Up to four diaphragm valves hang on this part, above the pump shelf of a chemical cabinet. Measure from the bay's middle, its front face and the shelf's top.

The valves' feet are 54 mm square and lie in a plane 703 mm back, facing the rear. Their centres are 325 left at 257 high, and 195 left, 75 left and 56 right at 173 high. Each foot has two M5 threads, 15 mm deep, 20 mm to the left and right of its centre. Half the bays leave out the valve at 195 left, but one design must serve all. A valve with its fittings weighs under 1 kg.

The PP side walls are 776 mm apart. Each has a trench 3 mm deep, 702.4 to 715 back, rounded below 120 high and open above. Water tubes cross overhead, with their undersides 322 mm above the shelf. Acid fumes are present. 80 a year.

Four light valves need one flat face, held at both ends. A strip of 12 mm PP sheet does that. It is routed to outline and welded to the PP walls.

It is 781 mm long, so each end enters its trench by 2.5 mm. The trench sets the panel's position and carries it while it is welded; 0.5 mm stays free at each end for tolerance. As the trenches are open at the top, the panel slides in from above.

The panel is 183 mm high, from 120 to 303 mm above the shelf. That backs every valve foot completely, since the feet span 146 to 284 mm, and leaves about 19 mm under the water tubes.

Eight plain 5.5 mm holes take M5 screws from behind. A 25 mm screw passes the 12 mm sheet and enters the valve by 13 mm. All panels get all eight holes; in a bay with three valves two stay empty.

The part in OpenSCAD (millimetres):

```openscad
// Valve panel, lying on its rear face. x counts from the bay's middle, to the right;
// y is the height above the floor that the cabinet stands on; the shelf's top is at 1975.

$fn = 96;

CLEAR_5 = 5.5;
BAY_W = 800;
SHEET = 12;
IN_X = BAY_W / 2 - SHEET;
VALVE_Z = 2148;
VALVE_X = [-195, -75, 56];
OUTLET_VALVE = [-325, 2232];
PANEL_Z = [2095, 2278];
HOUSED = 2.5;
HOUSED_X = IN_X + HOUSED;
BODY_SCREW = 20;
SIDES = [-1, 1];
eps = 0.01;

module through(d, spots, thickness) {
    for (spot = spots)
        translate([spot[0], spot[1], -eps])
            cylinder(d = d, h = thickness + 2 * eps);
}

module plate(u0, u1, v0, v1, thickness) {
    translate([u0, v0, 0])
        cube([u1 - u0, v1 - v0, thickness]);
}

function valve_screws(x, y) = [for (s = SIDES) [x + s * BODY_SCREW, y]];

difference() {
    plate(-HOUSED_X, HOUSED_X, PANEL_Z[0], PANEL_Z[1], SHEET);
    for (valve = concat([OUTLET_VALVE], [for (x = VALVE_X) [x, VALVE_Z]]))
        through(CLEAR_5, valve_screws(valve[0], valve[1]), SHEET);
}
```
